Staff open and shut a gas valve with this knob in 0.6 of a turn, at up to 0.8 N m, and must see from the front whether it stands open, when its mark points along the flow. It goes on a stem's shank, 5.96 mm in diameter and 12 mm long, with a flat 2.4 mm from the axis between 3 and 9 mm above the shank's foot; a 16 mm bonnet with the stem's greased thread ends 1.7 mm below that foot when the valve is open and 1.1 mm when shut, and a wider nut begins 14 mm below. The nearest knob's axis is 67 mm away, and fingers need 25 mm between the two. Indoors, 10 to 40 °C; 1,800 a year.

At 40 mm diameter, 0.8 N m takes 20 N from thumb and finger, and two neighbouring knobs leave 27 mm between them. Aluminium is turned quickly at 1,800 a year, and anodising gives it a hard blue surface.

Eight flutes, 1.2 mm deep, give grip. They are parts of 12 mm circles, so a 12 mm end mill cuts them from the top.

A skirt reaches 6 mm down, with a 20 mm bore round the 16 mm bonnet. It overlaps the bonnet by over 4 mm and keeps dirt from falling straight onto the greased thread, yet stays 8 mm clear of the nut.

The 6 mm hole is 13 mm deep for the 12 mm shank. An M4 set screw meets the shank's flat 6 mm up and lies sunk in the rim between two flutes, where fingers don't feel it.

The mark is a groove in the top, 2 mm wide, running from the middle to the rim above the set screw. The top also has a shallow 24 mm recess.

The part in CadQuery (millimetres):

```python
"""Valve knob. The bonnet is clamped so that the index points along the flow when the valve is open."""

import cadquery as cq

CLEAR = {4: 4.5, 5: 5.5, 6: 6.6, 8: 9}
SHANK = 6
SHANK_HOLE = 13
LEAD_IN = 0.3
SET_Z = 6
SET_R = 12
VALVE_KNOB, INDEX = (40, 6, 20, 18), (2, 1)  # diameter, skirt's depth and bore, hub's height; width and depth of its index
FLUTES, FLUTE_D, FLUTE_DEEP, BAND, BADGE, BADGE_DEEP = 8, 12, 1.2, 6, 0.6, 0.5


def step(d, z0, z1):
    """A cylinder on the z axis."""
    return cq.Workplane("XY", origin=(0, 0, z0)).circle(d / 2).extrude(z1 - z0)


def knob(d, skirt, skirt_bore, hub):
    flutes = (
        cq.Workplane("XY", origin=(0, 0, BAND - skirt))
        .polarArray((d + FLUTE_D) / 2 - FLUTE_DEEP, 180 / FLUTES, 360, FLUTES)
        .circle(FLUTE_D / 2)
        .extrude(hub - (BAND - skirt))
    )
    set_hole = cq.Workplane("YZ", origin=(0, 0, SET_Z)).circle(4 / 2).extrude(SET_R)
    set_clearance = cq.Workplane("YZ", origin=(SET_R, 0, SET_Z)).circle(CLEAR[4] / 2).extrude(d - SET_R)
    return (
        step(d, -skirt, hub)
        .faces(">Z").edges().chamfer(2)
        .cut(step(skirt_bore, -skirt, 0))
        .cut(step(SHANK, 0, SHANK_HOLE))
        .edges(cq.selectors.BoxSelector((-SHANK, -SHANK, -1), (SHANK, SHANK, 1), boundingbox=True))
        .chamfer(LEAD_IN)
        .cut(step(BADGE * d, hub - BADGE_DEEP, hub))
        .cut(flutes)
        .cut(set_hole)
        .cut(set_clearance)
    )


d, _, _, hub = VALVE_KNOB
index = (
    cq.Workplane("XY", origin=(0, 0, hub))
    .center(d / 4, 0)
    .slot2D(d / 2 + INDEX[0], INDEX[0])
    .extrude(-INDEX[1])
)

result = knob(*VALVE_KNOB).cut(index)
```
